A drone's sensor stack hangs from the middles of three frame tubes. This is the upper half of the clamp on each tube; it stays with the stack when the stack is lifted off.

Datum: the tube's axis at mid-length; x along it, y inward, z up.
- Tube: 18 mm carbon, with a 2 mm pin hole in its top at y = 1.5 to locate the clamp.
- Lower half: top face at z = -0.4, with M2.5 threads at x = ±9.5, y = ±11.8 for 12 mm long screws.
- Rings on the tube, with faces at x = ±12.8.
- Suspension spring: a vertical strip 15 x 1 mm, centred on y = 0, starting at z = 13, with two M2.5 screws at x = ±4, z = 19.
- Rubber mount: its end face at y = 24.5, z = 5.5, with an M4 stud 10 mm long pointing outward.
- At full travel the spring brings about 46 N and the mount 55 N, both vertical.

Fifteen a year.

Three different things bolt on along two axes, and they must stay square to each other. One piece milled from 6061-T6 does that; a bent bracket on a plain clamp would add joints.

The body is 25 mm long, which leaves 0.3 mm to each ring, and 3 mm thick over the tube. Its lower face stops at z = 0.4, so the halves leave a 0.8 mm gap and close on the tube, not on each other. The corners are sunk to z = 7, which gives the 12 mm screws about 4.6 mm of thread below. A spring pin through the top finds the tube's hole.

A tab 19 mm wide and 3.5 mm thick backs the strip up to z = 26. An arm 13 mm wide reaches inward to the rubber mount; its M4 thread is 11.5 mm deep, and the drill stops about 3 mm short of the tube. The outer face has a shallow recess with two dimples.

The part in build123d (millimetres):

```python
"""Clamp top. Belongs to the stack: the tab carries the spring, the arm the damper, and a pin finds the hole in the tube."""

from build123d import *

TUBE_D = 18
M25_CLEAR = 2.7
PIN_D = 2
CLAMP_L, CLAMP_W, CLAMP_GAP, CLAMP_TOP, CLAMP_EAR, CLAMP_BEVEL = 25, 30, 0.8, 12, 7, 2
CLAMP_SCREWS = [(x, y) for x in (-9.5, 9.5) for y in (-11.8, 11.8)]
RECESS_X, RECESS_Y, RECESS_R = 6.5, 8.8, 2.5
TAB_W, TAB_T, TAB_TOP, TAB_SCREW_Z = 19, 3.5, 26, 19
PLAQUE_W, PLAQUE_H, PLAQUE_R, PLAQUE_Z, PLAQUE_DEPTH, DIMPLE_D, DIMPLE_X = 10, 4, 1.2, 7, 0.6, 2, 2.5  # the recess in the clamp's outer face
CLAMP_PIN_Y = 1.5
SPRING_T = 1
SPRING_SPAN = 44
SPRING_HOLE_X = 4
DAMPER_L = 15
DAMPER_Z = 5.5
DAMPER_THREAD = 4
STOP_T = 4
STOP_Y = SPRING_SPAN - SPRING_T / 2
ARM_TO, ARM_TOP, ARM_THREAD, ARM_DRILL = STOP_Y - STOP_T - DAMPER_L, 10, 11.5, 13.5


def rounded(points, radius):
    """A polygon with all corners rounded."""
    with BuildSketch() as sketch:
        with BuildLine():
            Polyline(*points, close=True)
        make_face()
        if radius:
            fillet(sketch.vertices(), radius)
    face = sketch.face()
    return face if face.normal_at().Z > 0 else -face


def clamp_recesses():
    """The four corners that are sunk for the screws."""
    with BuildSketch() as corners:
        with GridLocations(2 * RECESS_X + CLAMP_L, 2 * RECESS_Y + CLAMP_W, 2, 2):
            RectangleRounded(CLAMP_L, CLAMP_W, RECESS_R)
    return corners.sketch


def clamp_section(points):
    with BuildSketch() as section:
        add(rounded(points, 0))
        Circle(TUBE_D / 2, mode=Mode.SUBTRACT)
    return section.sketch


def clamp_top_flanks():
    """The corners of the upper half's section, up its inner side from the arm that carries the damper, and down its outer side."""
    w = CLAMP_W / 2
    return [(ARM_TO, CLAMP_GAP / 2), (ARM_TO, ARM_TOP), (RECESS_Y, CLAMP_TOP)], [(CLAMP_BEVEL - w, CLAMP_TOP), (-w, CLAMP_TOP - CLAMP_BEVEL), (-w, CLAMP_GAP / 2)]


inner, outer = clamp_top_flanks()
with BuildPart() as clamp:
    with BuildSketch(Plane.YZ):
        add(clamp_section(inner + outer))
    extrude(amount=CLAMP_L / 2, both=True)
    with Locations(*[(side * (RECESS_X + CLAMP_L / 2), CLAMP_W / 2) for side in (-1, 1)]):
        Box(CLAMP_L, ARM_TO, CLAMP_TOP, align=(Align.CENTER, Align.MIN, Align.MIN), mode=Mode.SUBTRACT)
    with BuildSketch(Plane.XY.offset(CLAMP_TOP)):
        with Locations((0, -(SPRING_T + TAB_T) / 2)):
            Rectangle(TAB_W, TAB_T)
    extrude(amount=TAB_TOP - CLAMP_TOP)
    with BuildSketch(Plane.XY.offset(CLAMP_EAR)):
        add(clamp_recesses())
    extrude(amount=CLAMP_TOP, mode=Mode.SUBTRACT)
    with Locations(*CLAMP_SCREWS):
        Hole(M25_CLEAR / 2)
    with Locations((0, CLAMP_PIN_Y)):
        Hole(PIN_D / 2)
    with Locations(Plane.XZ), Locations((-SPRING_HOLE_X, TAB_SCREW_Z), (SPRING_HOLE_X, TAB_SCREW_Z)):
        Hole(M25_CLEAR / 2)
    with Locations(Pos(0, ARM_TO, DAMPER_Z) * Rot(-90, 0, 0)):
        Hole(DAMPER_THREAD / 2, ARM_THREAD)
        Hole(3.3 / 2, ARM_DRILL)
    with BuildSketch(Plane.XZ.offset(CLAMP_W / 2)):
        with Locations((0, PLAQUE_Z)):
            RectangleRounded(PLAQUE_W, PLAQUE_H, PLAQUE_R)
    extrude(amount=-PLAQUE_DEPTH, mode=Mode.SUBTRACT)
    with Locations(Plane.XZ.offset(CLAMP_W / 2)), Locations((-DIMPLE_X, PLAQUE_Z), (DIMPLE_X, PLAQUE_Z)):
        Hole(DIMPLE_D / 2, 2 * PLAQUE_DEPTH)

result = clamp.part
```
